Please design the piece that touches the sheet in a magnetic gripper. It takes flux from two steel poles above and puts it into the sheet, through one unbroken surface that can be wiped clean.

Heights are from the gripping surface. The poles end at 17.4, on a foot 30 mm round; they lie 11.2 apart in y. An aluminium carrier surrounds the piece with an opening 32.3 round and 24.5 across flats in x. From 15.3 up, this widens to 34.6 and 24.8. The carrier must hold the piece up against the poles. A non-magnetic plug may be bonded in behind, if thin areas need backing.

On 4 mm steel it has to pull 269 N, in oil mist at 5 to 70 °C. We need 1,800 a year.

An unbroken steel surface joins north to south, so the joint has to be too thin to carry much flux. I make a cup of soft S235 with a 0.3 mm floor over a 19 mm bore. The floor saturates, and the rest enters the sheet.

A window 11.2 mm wide through each flat parts the cup into two crescent poles. Webs 1 mm high at the face and bars of 0.8 mm at the back keep it a closed frame.

Just behind the floor an oval undercut, 25.2 × 23.4 mm and 1.2 high, narrows the poles to about 200 mm². Pull rises as the same flux is squeezed into less area. For 269 N it takes 1.8 T, close to what mild steel carries.

A collar, 34 × 2 mm, hangs in the carrier. The cup is turned with a thick floor, then milled. The face is turned last, since a thin floor would not stand the boring. A snug plug in the bore backs the floor for this cut, or it would bow away from the tool, and comes out again. Nickel plating follows. Then the non-magnetic plug is bonded in, since a bare 0.3 mm floor would dent in use.

The part in FreeCAD (millimetres):

```python
"""Contact face. z = 0 is the gripping face. Floor, webs and bars are thin, so that they saturate and the flux enters the sheet."""

import FreeCAD as App
import Part
from FreeCAD import Vector

WIDTH = 40
RING_H = 10.7
FLANGE_H = 7
Z_BASE = RING_H + FLANGE_H
LEAD_IN = 0.3
POLE_GAP = 11.2
FACE_D, FACE_FLATS, FACE_SETBACK = 32, 24.2, 0.3
CUP_H = Z_BASE - FACE_SETBACK
CUP_BORE, CUP_FLOOR = 19, 0.3
CUP_NECK_L, CUP_NECK_W, CUP_NECK_H, CUP_NECK_Z = 25.2, 23.4, 1.2, CUP_FLOOR + 0.05  # an oval undercut, just clear of the floor, narrows the poles only at the sheet and spares the webs
CUP_WEB, CUP_BAR, CUP_WEB_R = 1, 0.8, 2.2  # what is left of each flat at the face and at the back, a closed frame
COLLAR_D, COLLAR_H = 34, 2


def neck_outline():
    """The undercut behind a contact face's floor; it is longest toward the poles."""
    r = CUP_NECK_W / 2
    y = (CUP_NECK_L - CUP_NECK_W) / 2
    return Part.Face(Part.Wire([
        Part.LineSegment(Vector(r, -y, 0), Vector(r, y, 0)).toShape(),
        Part.Arc(Vector(r, y, 0), Vector(0, y + r, 0), Vector(-r, y, 0)).toShape(),
        Part.LineSegment(Vector(-r, y, 0), Vector(-r, -y, 0)).toShape(),
        Part.Arc(Vector(-r, -y, 0), Vector(0, -y - r, 0), Vector(r, -y, 0)).toShape(),
    ]))


def web_cutout():
    """Parts the two poles of a contact face."""
    box = Part.makeBox(2 * FACE_FLATS, POLE_GAP, CUP_H - CUP_WEB - CUP_BAR,
                       Vector(-FACE_FLATS, -POLE_GAP / 2, CUP_WEB))
    return box.makeFillet(CUP_WEB_R, [e for e in box.Edges if e.BoundBox.XLength > FACE_FLATS])


cup = Part.makeCylinder(FACE_D / 2, CUP_H)
cup = cup.makeChamfer(LEAD_IN, [e for e in cup.Edges if e.CenterOfMass.z < 0.001])
collar = Part.makeCylinder(COLLAR_D / 2, COLLAR_H, Vector(0, 0, CUP_H - COLLAR_H))
cup = cup.fuse(collar).removeSplitter()

bore = Part.makeCylinder(CUP_BORE / 2, CUP_H - CUP_FLOOR, Vector(0, 0, CUP_FLOOR))
mouth = Part.makeCone(CUP_BORE / 2, CUP_BORE / 2 + LEAD_IN, LEAD_IN, Vector(0, 0, CUP_H - LEAD_IN))
cup = cup.cut(bore).cut(mouth)

neck = neck_outline().extrude(Vector(0, 0, CUP_NECK_H))
cup = cup.cut(neck.translated(Vector(0, 0, CUP_NECK_Z)))

flats = Part.makeBox(FACE_FLATS, WIDTH, CUP_H, Vector(-FACE_FLATS / 2, -WIDTH / 2, 0))
cup = cup.common(flats)
cup = cup.cut(web_cutout())

result = cup.removeSplitter()
Part.show(result)
```
